A diaphragm pump of 71 g lies on its side in a handheld controller. Its motor and eccentric shake it, and the case floor would pass that on as noise. This part goes between them.

- Hold the pump 2 mm above the flat floor, and keep it in place while the case is assembled.
- Datum: the closed end of the pump head. From there the head's flat underside runs 20 mm along the motor's axis; the 24.2 mm round motor continues to 51 mm, its lowest line level with the head.
- Across that axis the head is 40 mm wide, from 12.15 mm on one side of it to 27.85 mm on the other. Ribs and wall stand beside the motor, so nothing may stick out there past the motor's width. The floor under the head is free.
- A cushion above, 30 mm across the motor's axis and 10 mm along it, presses the pump down. Its middle is 14.8 mm from the datum and 7.85 mm off the axis, toward the head's wide side.
- Dry, warm case; the boxed product is dropped from 1 m.
- 30,000 a year.

Foam tape does both jobs: it damps the shaking, and its adhesive keeps the pump still until the lid is on. The gap sets the thickness at 2 mm, and a plain outline can be die cut from the roll.

The pad is 44 mm long, from 3.5 to 47.5 mm along the pump. That puts 16.5 mm under the head's flat and the rest under the motor, so the heavy motor doesn't hang from the head. Under the motor it is 20 mm wide, so it stays about 2 mm inside the motor's width on both sides and can't foul the ribs.

Under the head, from 3.5 to 20 mm along the pump, it widens to 36 mm: it reaches 26 mm from the motor's axis on the head's wide side, because the cushion presses 7.85 mm off the axis on that side. With 20 mm there too, the head overhangs the pad by 17.85 mm, the pad's edge takes 1 + 6 × 7.85 / 20 = 3.4 times the mean pressure, the other edge is pulled, and the pump leans toward the floor. The middle of the 36 mm is 8 mm off the axis, only 0.15 mm from the cushion's, so the edge takes 1 + 6 × 0.15 / 36 = 1.03 times the mean and the press doesn't tip the pump. The head alone gives 590 mm² of contact; the pump's own 0.7 N on it is 1.2 kPa. The cushion's press comes on top, and the sag under both is to be tried. The corners have a 2 mm radius.

The model, in FreeCAD:

```python
"""Pump pad.

The origin is on the case floor, under the motor's axis and halfway along the pad. y runs along the motor's axis, with the head's closed end at y = 25.5; the head's wide side is toward +x.
"""

import FreeCAD as App
import Part
from FreeCAD import Vector

PAD_T = 2
PUMP_PAD = [(-10, -22, 2), (10, -22, 2), (10, 5.5, 2), (26, 5.5, 2), (26, 22, 2), (-10, 22, 2)]  # corners (x, y, radius): wider under the head, to carry the cushion's press

points = [Vector(x, y, 0) for x, y, radius in PUMP_PAD]
outline = Part.makePolygon(points + points[:1])
result = Part.Face(outline).extrude(Vector(0, 0, PAD_T))
for x, y, radius in PUMP_PAD:
    middle = Vector(x, y, PAD_T / 2)
    result = result.makeFillet(radius, [e for e in result.Edges if e.CenterOfMass.distanceToPoint(middle) < 0.01])

Part.show(result)
```
